Please design the fixed outer body of a robot joint reducer. Heights run forward from the face that meets the robot's casting.

- Casting: 160 H7 bore, usable from either side, and sixteen M8 bolts on a 175 mm circle. A 3.5 mm O-ring seals the rear register.
- Forty hardened rollers, 6 mm across and 23.8 long, stand on a 128 mm circle between heights 0 and 24. They must turn freely with almost no play, and come in grades of 0.002 mm from 5.960 to 6.000.
- Two cycloid discs press on the rollers from inside and sweep a 127.1 mm circle.
- Two main bearings, outer rings 145 x 13, one directly in front of the rollers and one directly behind. They trap the rollers' ends, and a preload of 4.5 kN pushes both outer rings toward the rollers.
- A lip seal, 154 mm outside and 9.5 wide, starts at height 38.

The rollers pass on up to 2,058 Nm, and the bearings 1,666 Nm of tilt. Stay within 210 mm across and between heights -20 and 55. We need 5,000 a year and can't grind profiles.

The rollers' seats decide this part. Without a profile grinder, I broach all forty grooves in one stroke, 0.004 mm over the roller, so their spacing comes from one tool. The broach wears and can't hold that play by itself, so the rollers are chosen with the discs in place: each reducer takes the largest grade with which it turns freely. The bearing seats are then ground true to the grooves.

Ductile iron, sand cast as a ring, suits 5,000 a year and broaches well. The pin rib is 24 mm wide and lies at the same height as the 24 mm flange, so the torque goes straight out to the bolts. The rib's faces are also the bearings' shoulders, with 2 mm grinding reliefs beside them.

The 160 mm barrel over 145 mm seats leaves 7.5 mm of wall, and 4.7 mm under the O-ring groove. The seats are 0.02 mm over the rings, so these slide in. The flange is 190 mm across, which leaves 3 mm outside the 9 mm bolt holes.

The model, in CadQuery:

```python
"""Pin housing. The flange's rear face, height 0 in the brief, is at z = 21 here."""

import math
import cadquery as cq

MID_Z = 33  # middle of the pin ring
EDGE = 0.5  # usual chamfer
NOSE_R = 0.4  # inside corner of turned steps
RELIEF_W, RELIEF_DEPTH = 2, 0.3  # grinding relief at the main bearing seats
BROACH_STOCK = 0.3
PINS = 40
PIN_D = 6
PIN_CIRCLE_R = 64
GROOVE_PLAY, GROOVE_LIP_R = 0.004, 0.3
MAIN_OUT_D = 145
HOUSING_SEAT_D = MAIN_OUT_D + 0.02  # the outer rings slide in, and the preload holds them
FLANGE_D, FLANGE_Z0, FLANGE_Z1 = 190, 21, 45
BARREL_D, HOUSING_Z0, HOUSING_Z1 = 160, 8, 69  # 160 h7 spigot on both sides
BARREL_EDGE, BARREL_ROOT_R, MOUTH_EDGE, SPIGOT_EDGE = 0.7, 1, 0.3, 1
BOLTS, BOLT_R, BOLT_HOLE_D = 16, 87.5, 9  # ISO 273 for M8
PILOT_ANGLE, PILOT_D, PILOT_CSK_D, PILOT_CSK_ANGLE = -67.5, 5, 8, 60
RIB_W, RIB_BORE_D = 24, 127.6
RIB_Z0, RIB_Z1 = MID_Z - RIB_W / 2, MID_Z + RIB_W / 2
SEAL_D = 154
SEAL_Z = 59
ORING_GROOVE_D = 154.4
ORING_GROOVE_W = 4.8
ORING_Z = 12
ORING_EDGE = 0.2


def polar(radius, angle):
    return radius * math.cos(math.radians(angle)), radius * math.sin(math.radians(angle))


BOLT_SPOTS = [polar(BOLT_R, (k + 0.5) * 360 / BOLTS) for k in range(BOLTS)]
PILOT_SPOT = polar(BOLT_R, PILOT_ANGLE)
PIN_SPOTS = [polar(PIN_CIRCLE_R, k * 360 / PINS) for k in range(PINS)]


def off_axis(edge):
    """Distance of an edge's centre from the z axis."""
    return math.hypot(edge.Center().x, edge.Center().y)


def pin_ring_bore():
    """The bore of the pin ring with its grooves, whose lips are rounded."""
    return (
        cq.Workplane("XY", origin=(0, 0, RIB_Z0))
        .circle(RIB_BORE_D / 2)
        .extrude(RIB_W)
        .pushPoints(PIN_SPOTS)
        .circle((PIN_D + GROOVE_PLAY) / 2)
        .extrude(RIB_W)
        .edges("|Z")
        .filter(lambda e: off_axis(e) < PIN_CIRCLE_R)
        .fillet(GROOVE_LIP_R)
    )


seat, relief, barrel, groove = HOUSING_SEAT_D / 2, MAIN_OUT_D / 2 + RELIEF_DEPTH, BARREL_D / 2, ORING_GROOVE_D / 2
rib = RIB_BORE_D / 2 - BROACH_STOCK
housing = (
    cq.Workplane("XZ")
    # spigot with the O-ring groove
    .moveTo(seat + EDGE, HOUSING_Z0)
    .lineTo(barrel - SPIGOT_EDGE, HOUSING_Z0)
    .lineTo(barrel, HOUSING_Z0 + SPIGOT_EDGE)
    .lineTo(barrel, ORING_Z - ORING_EDGE)
    .lineTo(barrel - ORING_EDGE, ORING_Z)
    .lineTo(groove, ORING_Z)
    .lineTo(groove, ORING_Z + ORING_GROOVE_W)
    .lineTo(barrel - ORING_EDGE, ORING_Z + ORING_GROOVE_W)
    .lineTo(barrel, ORING_Z + ORING_GROOVE_W + ORING_EDGE)
    # flange
    .lineTo(barrel, FLANGE_Z0 - NOSE_R)
    .tangentArcPoint((barrel + NOSE_R, FLANGE_Z0), relative=False)
    .lineTo(FLANGE_D / 2 - EDGE, FLANGE_Z0)
    .lineTo(FLANGE_D / 2, FLANGE_Z0 + EDGE)
    .lineTo(FLANGE_D / 2, FLANGE_Z1 - EDGE)
    .lineTo(FLANGE_D / 2 - EDGE, FLANGE_Z1)
    .lineTo(barrel + BARREL_ROOT_R, FLANGE_Z1)
    .tangentArcPoint((barrel, FLANGE_Z1 + BARREL_ROOT_R), relative=False)
    # barrel and seal seat
    .lineTo(barrel, HOUSING_Z1 - BARREL_EDGE)
    .lineTo(barrel - BARREL_EDGE, HOUSING_Z1)
    .lineTo(SEAL_D / 2 + MOUTH_EDGE, HOUSING_Z1)
    .lineTo(SEAL_D / 2, HOUSING_Z1 - MOUTH_EDGE)
    .lineTo(SEAL_D / 2, SEAL_Z + NOSE_R)
    .tangentArcPoint((SEAL_D / 2 - NOSE_R, SEAL_Z), relative=False)
    .lineTo(seat + EDGE, SEAL_Z)
    .lineTo(seat, SEAL_Z - EDGE)
    # bearing seats and the rib between them
    .lineTo(seat, RIB_Z1 + RELIEF_W)
    .lineTo(relief, RIB_Z1 + RELIEF_W)
    .lineTo(relief, RIB_Z1)
    .lineTo(rib, RIB_Z1)
    .lineTo(rib, RIB_Z0)
    .lineTo(relief, RIB_Z0)
    .lineTo(relief, RIB_Z0 - RELIEF_W)
    .lineTo(seat, RIB_Z0 - RELIEF_W)
    .lineTo(seat, HOUSING_Z0 + EDGE)
    .close()
    .revolve(360, (0, 0, 0), (0, 1, 0))
)

# pin grooves, broached in one stroke instead of form-ground
housing = housing.cut(pin_ring_bore())

flange_front = cq.Workplane("XY", origin=(0, 0, FLANGE_Z1))
housing = (
    housing.copyWorkplane(flange_front)
    .pushPoints(BOLT_SPOTS)
    .cskHole(BOLT_HOLE_D, BOLT_HOLE_D + 2 * EDGE, 90)
)
housing = (
    housing.copyWorkplane(flange_front)
    .pushPoints([PILOT_SPOT])
    .cskHole(PILOT_D, PILOT_CSK_D, PILOT_CSK_ANGLE)
)

# no burr stands on the mounting face
housing = (
    housing.edges("%CIRCLE")
    .filter(lambda e: abs(e.Center().z - FLANGE_Z0) < 0.01 and off_axis(e) > barrel)
    .chamfer(EDGE)
)

result = housing
```
